A robot vacuum has two side brushes, each turned by the last gear of a small upright gearbox. We need that gear together with its output shaft, 120,000 a year.

Heights are from the gearcase's inner floor, on the output axis. The driving pinion is acetal: 10 teeth, module 0.5, profile shift +0.3, 16.4 mm away, from 0.15 to 5.15 high. From 5.15 up, a large wheel on the pinion's shaft sweeps to within 2 mm of our axis, so nothing may stand there. The case has a plain bore down to −13.7, which tapers from 8.46 to 8.17 mm. Below it sits the brush hub, its top at −13.9, with a socket 5.1 mm square and 3 deep. One 2.9 × 9.5 screw from below holds the hub through a 1.5 mm web.

The brush turns at 160 rpm with 0.025 N m, and 0.1 N m when it jams. Hair and wet dust reach the lower end.

Gear and shaft are one PA6 moulding, so no joint has to carry the jam torque. PA6 also runs well against the acetal pinion.

The wheel has 56 teeth and is 3.8 mm wide. It stands 0.55 to 4.35 mm above the floor, inside the pinion's length and 0.8 under the wheel that sweeps over it. A jam puts 0.1 / 0.014 = 7 N on a tooth.

The shaft is its own bearing. It tapers for the mould at the same angle as the bore, so the play stays at 0.1 mm a side from top to bottom.

It ends in a 5 mm square, 3 long, that turns the hub. At 0.1 N m the square sees about 100 / (0.208 × 5³) = 4 MPa, and the screw carries no torque. The shaft is hollowed from above and has the screw's hole from below, which leaves walls of 2.0 mm round the hollow and 2.9 mm round the screw's hole, or 1.3 mm at the flats of the square, in place of a solid 8 mm bar. A 1.6 mm web between the two keeps dirt from rising through the shaft. The 0.1 mm gap round the shaft has no seal, so fine dust can still creep up the bore to the gears.

CAD program (build123d, mm):

```python
"""Brush gear. Z = 0 is the ground under the robot; the gearcase's inner floor lies at Z = 24.1."""

import functools
import math
from build123d import *

CASE_WALL = 1.5
DRAFT, UNDRAFTED = 0.6, 3  # degrees; walls up to this depth stand straight
PILOT_R = 1.16
BRUSH_STAGES = [(10, 56, 0.5), (10, 56, 0.5)]
SHIFT, BACKLASH, PRESSURE_ANGLE = 0.3, 0.06, 20
GEAR_W = 3.8
GEAR_SPIGOT = 0.4
GEAR_LOW = CASE_WALL + 0.15
BRUSH_CASE_Z, BRUSH_SHAFT_R, BRUSH_SQUARE, BRUSH_SEAT, BRUSH_NECK = 22.6, 4, 5, 7.2, 10.2


def polar(r, angle, about=(0, 0)):
    return about[0] + r * math.cos(math.radians(angle)), about[1] + r * math.sin(math.radians(angle))


def around(at, length, width):
    return at[0] - length / 2, at[0] + length / 2, at[1] - width / 2, at[1] + width / 2


def rect(x0, x1, y0, y1, r=0):
    with BuildSketch() as s, Locations(((x0 + x1) / 2, (y0 + y1) / 2)):
        RectangleRounded(abs(x1 - x0), abs(y1 - y0), r) if r else Rectangle(abs(x1 - x0), abs(y1 - y0))
    return s.sketch


def disc(r, at=(0, 0)):
    with BuildSketch() as s, Locations(tuple(at)):
        Circle(r)
    return s.sketch


def sector(r0, r1, a0, a1):
    with BuildSketch() as s:
        with BuildLine():
            inner, outer = CenterArc((0, 0), r0, a0, a1 - a0), CenterArc((0, 0), r1, a0, a1 - a0)
            Line(inner @ 0, outer @ 0)
            Line(inner @ 1, outer @ 1)
        make_face()
    return s.sketch


def drafted(start, end, *sketches, angle=None, on=Plane.XY):
    angle = (DRAFT if abs(end - start) > UNDRAFTED + 0.01 else 0) if angle is None else angle
    way, solids = Vector(0, 0, math.copysign(1, end - start)), []
    for face in [f for s in sketches for f in s.faces()]:
        solid = extrude(Pos(0, 0, start) * face, abs(end - start), dir=way, mode=Mode.PRIVATE).solid()
        if angle:
            solid = solid.draft([f for f in solid.faces() if abs(f.normal_at().Z) < 0.5], Plane((0, 0, start), z_dir=way), angle)
        solids.append(on.location * solid)
    return solids


def boss(start, end, *sketches, **how):
    add(drafted(start, end, *sketches, **how))


def pocket(start, end, *sketches, **how):
    add(drafted(start, end, *sketches, **how), mode=Mode.SUBTRACT)


def tip_radius(count, module, shift):
    return module * (count / 2 + shift + (0.9 if shift > 0 else 1))


def teeth(count, module, shift):
    """An involute gear's outline, with a tooth on +X."""
    pressure, involute = math.radians(PRESSURE_ANGLE), lambda a: math.tan(a) - a
    base, tip, root = module * count / 2 * math.cos(pressure), tip_radius(count, module, shift), module * (count / 2 + shift - 1.25)
    half = lambda r: math.degrees((math.pi / 2 + 2 * shift * math.tan(pressure) - BACKLASH / module) / count + involute(pressure) - involute(math.acos(min(base / r, 1))))
    foot = base if base > root + 0.05 else root
    radii, edges = (foot, (foot + tip) / 2, tip), []
    for middle in (360 * k / count for k in range(count)):
        rise, fall = [polar(r, middle - half(r)) for r in radii], [polar(r, middle + half(r)) for r in radii[::-1]]
        gap = [polar(root, middle + half(foot)), polar(root, middle + 360 / count - half(foot))]
        edges += [Edge.make_three_point_arc(*rise), Edge.make_line(rise[2], fall[0]), Edge.make_three_point_arc(*fall), Edge.make_line(*gap)]
        if foot > root:
            edges += [Edge.make_line(fall[2], gap[0]), Edge.make_line(gap[1], polar(foot, middle + 360 / count - half(foot)))]
    return Face(Wire(edges))


def lighten(count, module, hub, start, end):
    """Three spoked hollows in a wheel's face."""
    rim = module * (count / 2 - SHIFT - 1.25) - 1.3
    if rim > hub + 2:
        pocket(start, end, *[sector(hub, rim, a + 9, a + 111) for a in (0, 120, 240)])


@functools.cache
def make_brush_gear():
    """The output wheel with its hollow shaft, which ends in a square: the hub's screw, locked by the thread that it forms, carries no torque."""
    low, (_, count, module) = BRUSH_CASE_Z + GEAR_LOW + GEAR_SPIGOT, BRUSH_STAGES[1]
    with BuildPart() as gear:
        boss(low, low + GEAR_W, teeth(count, module, -SHIFT), angle=0)
        boss(low - GEAR_SPIGOT, low, disc(BRUSH_SHAFT_R + 1.5))
        boss(low, BRUSH_NECK, disc(BRUSH_SHAFT_R + 0.13))
        boss(BRUSH_NECK, BRUSH_SEAT, rect(*around((0, 0), BRUSH_SQUARE, BRUSH_SQUARE), 0.6))
        lighten(count, module, BRUSH_SHAFT_R + 0.5, low + GEAR_W, low + GEAR_W - 2)
        pocket(low + GEAR_W, 18, disc(BRUSH_SHAFT_R - 1.8))
        pocket(BRUSH_SEAT, 16.4, disc(PILOT_R))
    return gear.part


result = make_brush_gear()
```
